Four posts carry the floating shell of a robotic mower, and in each a sliding piece must rise 8 mm when someone lifts the shell. That makes 120,000 pieces a year. Heights are from the floor of its well, on the post's axis. The well is 25 mm across, with a cove of 0.75 mm radius round its floor and a key 2.4 mm wide on its wall that reaches in to 10.8 mm from the axis. A fixed cap above has a bore from 19 to 26.5 mm, which narrows upward from 13.4 to 13.2 mm, and a stop ring at 11 mm, between 10.3 and 12.2 mm radius. A return spring, 15 mm inside and 17 outside, pushes down from the cap. On top, from 27 mm, a bending spring of 1.8 mm wire screws on, 14 mm outside once it is on, with 3 mm pitch; it must not turn the piece. Two posts in each mower have a sensor under the floor, which reads a magnet 5 mm across and 4 high. Carrying the mower by its shell can pull 100 N on one post.

It slides dry for years, so I choose acetal. The foot is a disc 24.4 mm across and 3 mm thick: from 3 mm up to the stop at 11 gives the 8 mm of lift. The stem tapers from 13.1 to 12.6 mm, which gives draft and stays free in the cap's bore, 13.2 mm at its narrowest.

At 100 N the foot bears on the stop ring about 4.7 mm outside the stem. Taken round the stem's edge that is 100 × 4.7 / 41 = 11.5 N mm per mm, and 6 × 11.5 / 3² = 8 MPa in bending, low for acetal.

A slot 2.9 mm wide in the foot runs on the key, so the piece stands still while the bending spring is screwed on. The spring grips a round thread 5.5 mm long, formed by two jaws in the mould.

A bore from the top lets the magnet drop to 1.2 mm above the underside, where it is pressed in. The same bore evens out the wall, so one moulding serves all four posts.

The model, in CadQuery:

```python
"""Plunger. z is counted from the lawn, so the floor of the well is at z = 153."""

import math
import cadquery as cq

GRIP = 0.098  # interference of what is pressed into or onto a moulding
POST_FLOOR_Z = 153
POST_WELL_D = 25
PLUNGER_D = 13
POST_KEY = (2.4, 10.8)
PLUNGER_CHAMFER = 0.6  # leads the foot into its well, and clears the cove there
POST_SPRING = (14, 1.8)
POST_SPRING_Z = (180, 199.8)
POST_PITCH = 3
SPIGOT_R = 5.8
SPIGOT_LENGTH = 5.5
LIFT_MAGNET = (5, 4)
LIFT_MAGNET_Z = 154.2


def turned(*points):
    """A solid of (r, z) corners, revolved about z."""
    return cq.Workplane("XZ").polyline(points).close().revolve(360, (0, 0, 0), (0, 1, 0))


def block(x0, x1, y0, y1, z0, z1, draft=1.0):
    """An oblong drawn from z0 to z1, narrowing by its draft on the way."""
    narrowing = 2 * (z1 - z0) * math.tan(math.radians(draft))
    return (
        cq.Workplane("XY", origin=((x0 + x1) / 2, (y0 + y1) / 2, z0))
        .rect(x1 - x0, y1 - y0)
        .workplane(offset=z1 - z0)
        .rect(x1 - x0 - narrowing, y1 - y0 - narrowing)
        .loft(ruled=True)
    )


COIL_R, COIL_Z = (POST_SPRING[0] - POST_SPRING[1]) / 2, POST_SPRING_Z[0] + POST_SPRING[1] / 2
PLUNGER_BORE = [
    (0, LIFT_MAGNET_Z),
    ((LIFT_MAGNET[0] - GRIP) / 2, LIFT_MAGNET_Z),
    ((LIFT_MAGNET[0] - GRIP) / 2, LIFT_MAGNET_Z + 4),
    (2.6, LIFT_MAGNET_Z + 5),
    (2.9, POST_SPRING_Z[0] + SPIGOT_LENGTH),
]


def wound(wire, radius, z, turns):
    """Round wire along the post spring's helix, from +x at z."""
    path = cq.Wire.makeHelix(POST_PITCH, POST_PITCH * turns, radius, center=cq.Vector(0, 0, z))
    start = cq.Plane(origin=(radius, 0, z), xDir=(1, 0, 0), normal=(0, 2 * math.pi * radius, POST_PITCH))
    return cq.Workplane(start).circle(wire / 2).sweep(path, isFrenet=True)


def spigot(low):
    """A round thread of two turns, onto which the post spring screws; the coils are wound 0.3 under its root, and tighten if they are turned back."""
    first = math.floor((low - COIL_Z) / POST_PITCH) - 1
    thread = (
        cq.Workplane("XY", origin=(0, 0, low - 8))
        .circle(SPIGOT_R)
        .extrude(24)
        .rotate((0, 0, 0), (0, 0, 1), 40)
    )
    for k in range(first, first + 5):
        thread = thread.cut(wound(POST_SPRING[1] + 0.2, COIL_R + 0.13, COIL_Z + k * POST_PITCH, 1))
    return thread.intersect(cq.Workplane("XY", origin=(0, 0, low)).circle(10).extrude(SPIGOT_LENGTH))


low, top, r, foot = POST_FLOOR_Z, POST_SPRING_Z[0], PLUNGER_D / 2, POST_WELL_D / 2 - 0.3
plunger = turned(
    (0, low),
    (foot - PLUNGER_CHAMFER, low),
    (foot + 0.05, low + PLUNGER_CHAMFER),
    (foot, low + 3),
    (r + 0.05, low + 3),
    (r - 0.2, top),
    (0, top),
)
# a flat keeps the gate's scar off the wall of the well
plunger = plunger.cut(block(-8, 8, POST_WELL_D / 2 - 1.2, 15, low, low + 3, -1))
plunger = plunger.cut(
    block(-POST_KEY[0] / 2 - 0.25, POST_KEY[0] / 2 + 0.25, -15, 0.3 - POST_KEY[1], low, low + 3, -1)
)
plunger = plunger.union(spigot(top))
plunger = plunger.cut(turned(*PLUNGER_BORE, (0, PLUNGER_BORE[-1][1])))

result = plunger
```
